Design the flexible toothed member of a strain wave reducer for a robot joint. It is fixed by an outward flange. Stations count from the flange's output side, toward the output.

- The flange is clamped between a bearing ring at station 0 and a cover with a 70 mm bore. Eight M3 bolts and, midway between two pairs of them, two opposite M3 screws pass it on a 64 mm circle. O-rings of 55.2 mm mean diameter press on both sides.
- The rigid gear has 202 inward teeth on a 35.7 mm pitch circle, from 15.1 to 21.1 mm. The output must gain two teeth a turn.
- A flexible bearing, 34 mm outside, lies inside from 14.9 to 21.1 mm and pushes the teeth out by 0.15 mm at two opposite places.
- A 32 mm bearing must pass through. Parts around the tube leave 36.3 mm.
- Torque: 28 N m at each start and stop, 54 N m at worst. Up to 15,000 bends a minute, in grease.
- 3,000 a year.

The piece must be stiff in twist and soft in bending, for an endless number of bends. It is 42CrMo4 at 40 HRC, from a top-hat forging, which spares turning most of a 70 mm bar to chips.

The tube is 0.25 mm thick: 54 N m gives 117 MPa of shear. The diaphragm is as thin and runs out to a 52 mm rim bore, so that the wave spreads over a wide disc; radii of 0.8 mm outside and 1.05 mm inside ease the knee. The rim is 2.4 mm thick, for clamping.

Two teeth fewer than 202 makes 200, on a 35.4 mm circle. The toothed band is 9 mm long and has 0.53 mm of metal under the roots. The roots stand above the tube, so a broach can run out. Outside, holes and teeth are finished while the wall is thick; it is then thinned from within, backed all over. Peening the teeth guards the roots against fatigue.

CAD program (CadQuery, mm):

```python
"""Flexspline. z = 0 is the flange's face away from the output, and +z runs toward the output: station 0 lies at z = 2.4."""

import math
import cadquery as cq

MODULE = 0.177  # leaves a rim of 0.53 between the flexspline's roots and its bore
FLEX_TEETH = 200
FLANK_ANGLE = 13
TOOTH_T = 0.273  # on the pitch circle
DEDENDUM = 0.165  # leaves 0.03 under the tips at the mouth, and a root radius of 0.13
FLEX_PITCH_D = MODULE * FLEX_TEETH
ARC_RISE = math.tan(math.radians(45 - FLANK_ANGLE / 2))  # of an arc that joins two flanks, over half its chord
ADDENDUM = ARC_RISE * TOOTH_T / 2
TOPPING = 0.02  # a side on the blanks, which the broaches take off the tips
FLEX_BLANK_D = FLEX_PITCH_D + 2 * (ADDENDUM + TOPPING)
HOUSING_PLAY = 0.02  # H6/g5, for the flexspline's rim in the cover
EDGE = 0.3
LEAD_IN = 0.5
BOLT_HOLE = 3.5
HOUSING_PCD = 64
HOUSING_BOLTS = 8
KEEPERS = 2  # screws that hold the cover and the flexspline to the bearing ring until the eight bolts go in
KEEPER_ANGLE = 2.5 * 360 / HOUSING_BOLTS
KEEPER_HOLE = 3.2
FLEX_BORE = 34
HOUSING_D = 70
FLEX_L = 23.5
RIM_T = 2.4
RIM_BORE = 52
RIM_FILLET = 0.8
DIAPHRAGM_T = 0.25  # wide and thin, so that the wave bends the knee with 170 MPa only
TUBE_T = 0.25
KNEE_R = 0.8
BAND_L = 9
BAND_RAMP = 1.5
MOUTH_EDGE = 0.15


def chamfered(*corners):
    """An outline of (r, z) points from corners (r, z) or (r, z, chamfer)."""
    points = []
    for before, corner, after in zip(corners[-1:] + corners[:-1], corners, corners[1:] + corners[:1]):
        here = cq.Vector(*corner[:2])
        if len(corner) == 2:
            points.append(corner)
        else:
            points += [(here + (cq.Vector(*other[:2]) - here).normalized() * corner[2]).toTuple()[:2] for other in (before, after)]
    return points


def polar(radius, degrees):
    return radius * math.cos(math.radians(degrees)), radius * math.sin(math.radians(degrees))


def teeth_outline(teeth, pitch_d, out, first):
    """The wire round a spline's teeth. They point outward (out = 1) or inward (-1), and one lies first pitches from +x."""
    pitch, lean = math.pi * pitch_d / teeth, math.tan(math.radians(FLANK_ANGLE))
    flank = (DEDENDUM - ARC_RISE * (pitch - TOOTH_T) / 2) / (1 - ARC_RISE * lean)
    half, foot = TOOTH_T / 2, TOOTH_T / 2 + flank * lean
    tooth = [(-half, 0), (0, ADDENDUM), (half, 0), (foot, -flank), (pitch / 2, -DEDENDUM), (pitch - foot, -flank), (pitch - half, 0)]  # along the pitch circle, and up
    edges = []
    for k in range(teeth):
        p = [cq.Vector(*polar(pitch_d / 2 + out * up, 360 / teeth * (k + first + along / pitch))) for along, up in tooth]
        edges += [cq.Edge.makeThreePointArc(*p[:3]), cq.Edge.makeLine(*p[2:4]), cq.Edge.makeThreePointArc(*p[3:6]), cq.Edge.makeLine(*p[5:])]
    return cq.Wire.assembleEdges(edges)


def flex_teeth_outline():
    return teeth_outline(FLEX_TEETH, FLEX_PITCH_D, 1, 0)


# Round, as it is made, so its tips reach 0.07 into the rigid gear's all round. In the unit it is never round: the flexible bearing
# bends it out by 0.15 into full mesh at two places, and in, clear of the teeth, between them
rim, bore, tube, tip = (HOUSING_D - HOUSING_PLAY) / 2, FLEX_BORE / 2, FLEX_BORE / 2 + TUBE_T, FLEX_BLANK_D / 2
web, band = RIM_T - DIAPHRAGM_T, FLEX_L - BAND_L

outline = chamfered(
    (RIM_BORE / 2, 0, EDGE), (rim, 0, LEAD_IN), (rim, RIM_T, EDGE), (tube, RIM_T), (tube, band - BAND_RAMP), (tip, band),
    (tip, FLEX_L, MOUTH_EDGE), (bore, FLEX_L, MOUTH_EDGE), (bore, web), (RIM_BORE / 2, web))
section = cq.Sketch().polygon(outline + outline[:1])
for corner, radius in (((tube, RIM_T), KNEE_R), ((bore, web), KNEE_R + TUBE_T), ((RIM_BORE / 2, web), RIM_FILLET)):
    section = section.reset().vertices(cq.selectors.NearestToPointSelector((*corner, 0))).fillet(radius)
section.reset()

holes = (
    cq.Workplane("XY")
    .polarArray(HOUSING_PCD / 2, 0, 360, HOUSING_BOLTS)
    .circle(BOLT_HOLE / 2)
    .polarArray(HOUSING_PCD / 2, KEEPER_ANGLE, 360, KEEPERS)
    .circle(KEEPER_HOLE / 2)
    .extrude(RIM_T)
)

tooth_gaps = cq.Solid.extrudeLinear(
    cq.Wire.makeCircle(tip + 1, cq.Vector(0, 0, 0), cq.Vector(0, 0, 1)),
    [flex_teeth_outline()],
    cq.Vector(0, 0, BAND_L + BAND_RAMP),
).moved(cq.Location(cq.Vector(0, 0, band - BAND_RAMP)))

flexspline = (
    cq.Workplane("XZ")
    .placeSketch(section)
    .revolve(360, (0, 0, 0), (0, 1, 0))
    .cut(holes)
    .cut(tooth_gaps)
)

result = flexspline
```
